A 42 mm stepper motor drives a spindle through a short endless belt, and needs a carrier that also sets the belt's tension.

Measure from the spindle's axis, looking along it. The motor's axis is 34.4 below. Its face has a 22 mm pilot, 2 high, and M3 threads on a 31 mm square. Four pillars with M3 threads end in one plane; they stand 27 either side, 24 and 44 below. The motor goes on the far side of the carrier, its pulley on the pillars' side, starting 1 mm from the pillars' end plane.

The spindle pulley's hub, 23 across, passes through the carrier's plane. A nut on the spindle, 25 across, follows behind it, right above the motor's body, which is 42.3 square. A sheet cover leaves 35 either side and 57 below. Two of its pillars, hexagons 5.5 across flats, run through the carrier's plane, 31 either side and 54 below. The motor pulls the belt with up to 66 N, and about 0.7 mm of adjustment each way is enough. We build 200 a year, for a dry room.

All the interfaces lie in parallel planes, so a flat plate is enough. It is laser-cut from 3 mm mild steel and zinc plated. The thickness takes in the motor's 2 mm pilot, so the pilot does not stand out toward the pulley.

The plate is 66 x 42 mm. Its upper edge is 13.4 mm below the spindle's axis, 1.9 mm clear of the pulley's hub, and still over 1 mm clear with the motor moved right up. The sides stay 2 mm inside the cover.

A 22.3 mm hole centres the motor, with four 3.4 mm holes round it. The pillars get upright slots, 5.4 x 3.4 mm, which allow 1 mm down. Upwards the motor's body meets the spindle's nut after 0.7 mm. The belt is slipped on with the motor up; then the motor is drawn down and four screws lock it. The two lower corners are cut off at 10 mm to pass the cover's pillars, which leaves 0.8 mm of air with the motor 1 mm down. A cut of 8.5 mm would be too little: where a corner of a pillar's hexagon faces the cut, the plate would meet it after 0.6 mm down, short of the 0.7 mm needed and of the slots' 1 mm.

CAD program (CadQuery, mm):

```python
"""Motor plate."""

import cadquery as cq

CLEAR = {3: 3.4, 4: 4.5, 5: 5.5, 6: 6.6, 8: 9}
R_CENTRES = 34.4
R_MOTOR_PLATE_T = 3
R_MOTOR_PITCH = 31
R_MOTOR_PILOT = 22
R_MOTOR_PILLARS = [(s * 27, y) for s in (-1, 1) for y in (-24, -44)]

result = (
    cq.Workplane("XY", origin=(0, -R_CENTRES, 0))
    .box(66, 42, R_MOTOR_PLATE_T, centered=(True, True, False))
    .edges("|Z and <Y")
    .chamfer(10)  # passes the cover's pillars with the motor drawn down
    .faces(">Z")
    .workplane(origin=(0, -R_CENTRES, 0))
    .hole(R_MOTOR_PILOT + 0.3)
    .faces(">Z")
    .workplane(origin=(0, -R_CENTRES, 0))
    .rarray(R_MOTOR_PITCH, R_MOTOR_PITCH, 2, 2)
    .hole(CLEAR[3])
    .faces(">Z")
    .workplane(origin=(0, 0, 0))
    .pushPoints(R_MOTOR_PILLARS)
    .slot2D(5.4, CLEAR[3], 90)
    .cutThruAll()  # to tension the belt
)
```
